- Drives the last reducer of a robot's wrist from a mitre gear.
- Datum: the point where the two mitre gears' axes cross; distances run along the shaft, in mm.
- Mitre gear: 8 bore, from 7.8 to its back at 23, with an M4 set screw at 15. The shaft must not stand out of its front.
- Two ball bearings, 8 bore and 5 wide, inner rings 10.6 outside, at 23 to 28 and 57 to 62. Between them the housing's bore is 13.5.
- Wave generator: 8 bore from 62 to 70, round up to 63 and from there with a flat 3.5 from the axis. It must be held without play against the outer bearing's inner ring.
- Beyond it, an 11 bore is free up to 77.
- Peak torque 0.66 N m, for 23 N m behind the 50:1 reducer at an efficiency of 0.7; 5,000 rpm and a little more.
- Runs in grease.
- 400 a year.

Torque hardly matters here: 0.66 N m on an 8 mm shaft gives about 7 MPa, and under 12 MPa where the end is tapped and flattened. The bearings and the generator decide the shape.

The middle, from 28 to 57 mm, is 10 mm thick. Its two ends are the shoulders for the bearings, and it stays below the 10.6 mm of their inner rings. The bearing seats are ground to 8.004 mm for a light press. Both ends are 7.98 mm, so gear and generator slide on.

Each end has a flat 3.5 mm from the axis, one for the gear's set screw and one to drive the generator. An M4 thread in the outer end takes a screw and washer. The shaft stops at 69.8 mm, 0.2 mm short of the generator's face, so the washer presses on the generator and not on the shaft.

C45 bar, turned against a centre, is strong enough without hardening, as no seal runs on it.

CAD program (build123d, mm):

```python
"""Twist shaft."""

import math
from collections import namedtuple
from build123d import *

LEAD_IN = 0.6
SHAFT_FIT = 0.02
PITCH = {3: 0.5, 4: 0.7, 5: 0.8, 6: 1, 8: 1.25, 10: 1.5, 12: 1.75, 16: 2, 20: 1.5}  # M20 is a cable gland's fine thread
SMALL_SHAFT = 8
FLAT = 3.5
Wave = namedtuple("Wave", "flange case length pcd bolt bolts hub hub_pcd hub_bolts ratio eye case_ring hub_ring")
SIX = [30 + 60 * k for k in range(6)]
TEN = [30 * k for k in range(12) if k % 6]
WRIST_RING = 39
PLUG_D = 11
WAVE17 = Wave(80, 62, 28, 71, 4, [60 * k for k in range(6)], 44, 32, TEN, 80, 14, 60, WRIST_RING)
WAVE14 = Wave(70, 55, 22, 62.5, 3, SIX, 36, 17, SIX, 50, PLUG_D, WRIST_RING, 0)
WAVE_FLANGE = 4
GENERATOR_END = 11
CLAMP_GAP = 0.2
CHEEK_Y = 48
PULLEY_Y = 50
PULLEY_LENGTH = 14
NOSE_X = 54
NOSE_T = 5
MITRE_BACK = 23
SLEEVE_END = 20
BEND_SEAL = (8, 12, 3)
WAYS = {"+X": (1, 0, 0), "-X": (-1, 0, 0), "+Y": (0, 1, 0), "-Y": (0, -1, 0), "+Z": (0, 0, 1), "-Z": (0, 0, -1)}
ON_FLOOR = (Align.CENTER, Align.CENTER, Align.MIN)


def facing(way, origin=(0, 0, 0)):
    """The plane through origin that looks along way."""
    return Plane(origin, x_dir=(0, 1, 0) if way[1] == "X" else (1, 0, 0), z_dir=WAYS[way])


def outline(plane, points, radius=0):
    """A polygon on a plane; a third number rounds that corner, else radius does."""
    with BuildSketch(plane) as sketch:
        Polygon(*[p[:2] for p in points], align=None)
        for p in points:
            if r := (p[2] if len(p) > 2 else radius):
                fillet(sketch.vertices().sort_by_distance(p[:2])[0], r)
    return sketch.sketch


def spin(profile, plane=Plane.XY, mode=Mode.ADD):
    """Revolves (radius, height) points about the plane's normal."""
    side = Plane(plane.origin, x_dir=plane.x_dir, z_dir=-plane.y_dir)
    revolve(outline(side, profile), Axis(plane.origin, plane.z_dir), mode=mode)


def pad(plane, points, height, radius=0, taper=0, mode=Mode.ADD):
    """Extrudes a polygon along the plane's normal."""
    face = outline(plane, points, radius).face()
    if face.normal_at().dot(plane.z_dir) < 0:
        face = -face
    extrude(face, height, taper=taper, mode=mode)


def rect(x0, x1, y0, y1):
    return [(x0, y0), (x1, y0), (x1, y1), (x0, y1)]


Cut = namedtuple("Cut", "kind way spots d depth under", defaults=(0,))


def tapped(way, spots, d, depth, drill=0):
    return Cut("tap", way, spots, d, depth, drill or depth + 3 * PITCH[d])


def core_d(cut):
    """The drill that goes before a tap or reamer."""
    return round(cut.d - PITCH[cut.d] + 0.001, 1) if cut.kind == "tap" else cut.d - 0.2


def point_length(d):
    """Of a 140 degree drill."""
    return d / 2 * math.tan(math.radians(20))


def cutter(cut):
    """What a feature takes away at one spot."""
    with BuildPart() as tool:
        if cut.kind == "face" and isinstance(cut.d, tuple):
            w, h, *corner = cut.d
            pad(Plane.XY, rect(-w / 2, w / 2, -h / 2, h / 2), cut.depth, *corner)
        elif cut.kind == "face":
            Cylinder(cut.d / 2, cut.depth, align=ON_FLOOR)
        elif cut.kind == "ring":
            spin(rect(cut.under / 2, cut.d / 2, 0, cut.depth))
        else:
            r, low = cut.d / 2, -cut.depth
            if cut.kind == "seat":
                spin([(0, 0), (r + LEAD_IN, 0), (r, -LEAD_IN), (r, low), (0, low)])
            elif cut.kind == "journal":
                spin([(r - LEAD_IN, 0), (cut.under / 2 + 2, 0), (cut.under / 2 + 2, low), (r, low), (r, -LEAD_IN)])
            elif cut.kind == "groove":
                spin(rect(r - cut.under / 2, r + cut.under / 2, low, 0))
            elif cut.kind in ("pocket", "sink"):
                spin(rect(0, r, low, 0))
            elif cut.kind == "drill":
                spin([(0, 0), (r, 0), (r, low), (0, low - point_length(cut.d))])
            else:
                core = core_d(cut)
                spin([(0, 0), (r, 0), (r, low), (core / 2, low), (core / 2, -cut.under), (0, -cut.under - point_length(core))])
    return tool.part.solid()


def machine(cuts):
    """Takes the features out of the part that is being built."""
    tools = [(cut, cutter(cut)) for cut in cuts.values()]
    for facing_first in (True, False):
        if placed := [tool.moved(facing(cut.way, spot).location) for cut, tool in tools for spot in cut.spots if (cut.kind in ("face", "ring")) == facing_first]:
            add(placed, mode=Mode.SUBTRACT)


BEND_HUB_Y = CHEEK_Y - WAVE17.length
Turned = namedtuple("Turned", "start outside inside", defaults=((),))
EDGE, DRILLED = 0.4, 14


def contour(start, steps, inside=False):
    """The (radius, z) points of a stepped outline, with a lead-in on each corner that stands out, except inside at a drilled hole."""
    points, sign = [], -1 if inside else 1
    for k, (d, end) in enumerate(steps):
        r = d / 2
        proud = lambda i: not 0 <= i < len(steps) or (sign * (d - steps[i][0]) > 2 * EDGE and not (inside and d <= DRILLED))
        points += [(r - sign * EDGE, start), (r, start + EDGE)] if proud(k - 1) else [(r, start)]
        points += [(r, end - EDGE), (r - sign * EDGE, end)] if proud(k + 1) else [(r, end)]
        start = end
    return points


def turn(piece):
    bore = contour(piece.start, piece.inside, True) if piece.inside else [(0, piece.start), (0, piece.outside[-1][1])]
    spin(contour(piece.start, piece.outside) + bore[::-1])


def flats(spans):
    """Flats on a shaft's +x side, as (distance from the axis, from z, to z)."""
    for x, z0, z1 in spans:
        pad(Plane.XY.offset(z0), rect(x, 10, -10, 10), z1 - z0, mode=Mode.SUBTRACT)


SHAFT_END = PULLEY_Y + PULLEY_LENGTH
WAVE_WASHER = 1
BEND_SEAL_Y = PULLEY_Y + WAVE_WASHER
CAP_NOSE_Y = BEND_SEAL_Y + BEND_SEAL[2] + 1
TWIST_BACK = NOSE_X + NOSE_T
TWIST_OUT = TWIST_BACK + WAVE14.length
SHAFT_SEAT = SMALL_SHAFT + 0.004
SHAFT_TIP = SMALL_SHAFT - SHAFT_FIT
SHOULDER_D = 10
GEAR_END = 8
BEND_FLAT = 4.3
BEND_COLLAR_Y, BEND_GENERATOR_Y, TWIST_GENERATOR_X = CHEEK_Y - WAVE_FLANGE - 1.5, BEND_HUB_Y + GENERATOR_END, TWIST_OUT - GENERATOR_END
BEND_SHAFT_FLATS = [(BEND_FLAT, BEND_GENERATOR_Y, BEND_COLLAR_Y - 0.5), (FLAT, CAP_NOSE_Y + 1, SHAFT_END + 1)]
CROSS_SHAFT_FLATS = [(FLAT, GEAR_END - 1, SLEEVE_END - 1), BEND_SHAFT_FLATS[1]]
TWIST_SHAFT = Turned(GEAR_END, [(SHAFT_TIP, MITRE_BACK), (SHAFT_SEAT, MITRE_BACK + 5), (SHOULDER_D, TWIST_BACK - 2), (SHAFT_SEAT, TWIST_BACK + 3), (SHAFT_TIP, TWIST_GENERATOR_X - CLAMP_GAP)])
TWIST_SHAFT_FLATS = [CROSS_SHAFT_FLATS[0], (FLAT, TWIST_BACK + 3.5, TWIST_GENERATOR_X + 1)]
TWIST_SHAFT_CUTS = {"end screw": tapped("+Z", [(0, 0, TWIST_SHAFT.outside[-1][1])], 4, 9)}

with BuildPart() as part:
    turn(TWIST_SHAFT)
    flats(TWIST_SHAFT_FLATS)
    machine(TWIST_SHAFT_CUTS)

result = part.part
```
